- Job: keeps gear oil inside a robot's forearm gearcase, at the joint between case and cover.
- The two castings bear metal to metal. The gasket lies in a groove in the cover, 5 mm wide and 2.4 mm deep, closed by the case's flat face.
- The groove's outer wall, seen along the forearm with its axis as datum (y to the right, z up): an arc of R164 about the axis; an upright straight at y = −342; two straights tangent to the arc that close in toward that end, the upper at 7° and the lower at 11° to level; R8 in both corners.
- Oil presses from inside. It is mineral gear oil, up to 80 °C.
- The joint is static and is opened only for repair.
- 400 a year.

The metal faces set the gap, so the rubber's section alone decides the squeeze. I take a 3 mm sheet: closing to 2.4 mm squeezes it by a fifth.

Rubber hardly changes volume, so it needs room to spread. A strip 3.3 mm wide has 3.3 × 3 = 9.9 mm² in a groove of 12 mm², a fill of 83%. Squeezed, it grows to about 4.1 mm wide and stays clear of the inner wall. A strip filling the 5 mm width would have 15 mm² and hold the castings apart.

The outer edge follows the groove's outer wall exactly. Oil pressure pushes the strip that way, so it starts where it would end up and can't be stretched into place.

NBR stands mineral oil at this temperature. The ring is laser-cut in one piece, so there is no glued joint to leak, and 400 a year need no mould or die.

The model, in build123d:

```python
"""Gearcase gasket. It lies against the outer wall of its groove, where the oil presses it."""

from math import acos, atan2, cos, degrees, dist, radians, sin, tan
from build123d import *

CASE_SPLIT = 285
CASE_R, CASE_END, CASE_CORNER, CASE_SLOPE = 180, -358, 24, {1: 7, -1: 11}  # the gearcase's top and bottom slope toward its square motor end
CASE_RIM = 23
CASE_SEAL_IN = 18.5
CASE_GROOVE, CASE_GASKET = (5, 2.4), (3.3, 3)  # width and height: the gasket is squeezed by a fifth and fills 83% of its groove
CUT, FLIP = Mode.SUBTRACT, Rot(180, 0, 0)
FACING = {"+X": Location(Plane.YZ), "-X": Location(Plane.YZ) * FLIP, "-Y": Location(Plane.XZ), "+Y": Location(Plane.XZ) * FLIP, "+Z": Location(), "-Z": FLIP}


def at(way, level, point=(0, 0)):
    """A place that faces this way, at a level along it; point gives the other two coordinates."""
    xyz = list(point)
    xyz.insert("XYZ".index(way[1]), level)
    return Pos(*xyz) * FACING[way]


def polar(r, angle, centre=(0, 0)):
    return (centre[0] + r * cos(radians(angle)), centre[1] + r * sin(radians(angle)))


def section_plane(axis, level):
    return at({"X": "+X", "Y": "-Y", "Z": "+Z"}[axis], level)


def around(items):
    return zip(items[-1:] + items[:-1], items, items[1:] + items[:1])


def outline(corners):
    """A face from corners (u, v), (u, v, radius) or (u, v, -chamfer)."""
    if isinstance(corners, Face):
        return corners
    turns = []
    for a, b, c in around(list(corners)):
        p, size = Vector(b[:2]), b[2] if len(b) > 2 else 0
        u, v = (Vector(a[:2]) - p).normalized(), (Vector(c[:2]) - p).normalized()
        half = radians(u.get_angle(v)) / 2
        back = size / tan(half) if size > 0 else -size
        crown = p + (u + v).normalized() * (size / sin(half) - size) if size > 0 else None
        turns.append((p + u * back, crown, p + v * back))
    return closed(turns)


def belt(circles):
    """A face drawn anticlockwise round circles (u, v, radius); a negative radius makes a hollow."""
    normals = []
    for _, a, b in around(circles):
        angle = atan2(b[1] - a[1], b[0] - a[0]) - acos((a[2] - b[2]) / dist(a[:2], b[:2]))
        normals.append(degrees(angle))
    turns = []
    for (u, v, r), (first, last, _) in zip(circles, around(normals)):
        sweep = (last - first) % 360 - (360 if r < 0 else 0)
        turns.append([Vector(polar(r, first + sweep * t, (u, v))) for t in (0, 0.5, 1)])
    return closed(turns)


def closed(turns):
    edges = []
    for _, (start, crown, end), following in around(turns):
        if (end - start).length > 1e-6:
            edges.append(Edge.make_line(start, end) if crown is None else Edge.make_three_point_arc(start, crown, end))
        if (following[0] - end).length > 1e-6:
            edges.append(Edge.make_line(end, following[0]))
    return Face(Wire(edges))


def prism(place, corners, height, top=0, bottom=0, mode=Mode.ADD):
    """An outline extruded from a place, with the edges of its ends rounded."""
    with BuildPart() as feature:
        extrude(outline(corners), height, dir=(0, 0, 1))
        for end, r in ((-1, top), (0, bottom)):
            if r:
                fillet(feature.faces().sort_by(Axis.Z)[end].edges(), r)
    add(place * feature.part, mode=mode)


def slab(axis, low, high, corners, edges=(0, 0), mode=Mode.ADD):
    """An outline extruded between two levels of an axis; edges: the rounds at the low and the high end."""
    if axis == "Y":
        prism(section_plane(axis, high), corners, high - low, *edges, mode=mode)
    else:
        prism(section_plane(axis, low), corners, high - low, *edges[::-1], mode=mode)


def case_flank(y, side, by):
    """The point at y that lies so far inside the gearcase's top (1) or bottom (-1)."""
    slope = radians(CASE_SLOPE[side])
    return (y, side * (CASE_R - by + y * sin(slope)) / cos(slope))


def pear(by=0):
    """The outline of the axis 4 gearcase, drawn in by so much."""
    r = CASE_CORNER - by if by < CASE_RIM else 10
    return belt([(0, 0, CASE_R - by), *[(*case_flank(CASE_END + by + r, side, by + r), r) for side in (1, -1)]])


(width, height), wall = CASE_GASKET, CASE_SEAL_IN - CASE_GROOVE[0] / 2
faces = [CASE_SPLIT + (CASE_GROOVE[1] + side * height) / 2 for side in (-1, 1)]
with BuildPart() as sheet:
    slab("X", *faces, pear(wall))
    slab("X", *faces, pear(wall + width), mode=CUT)

result = sheet.part
```
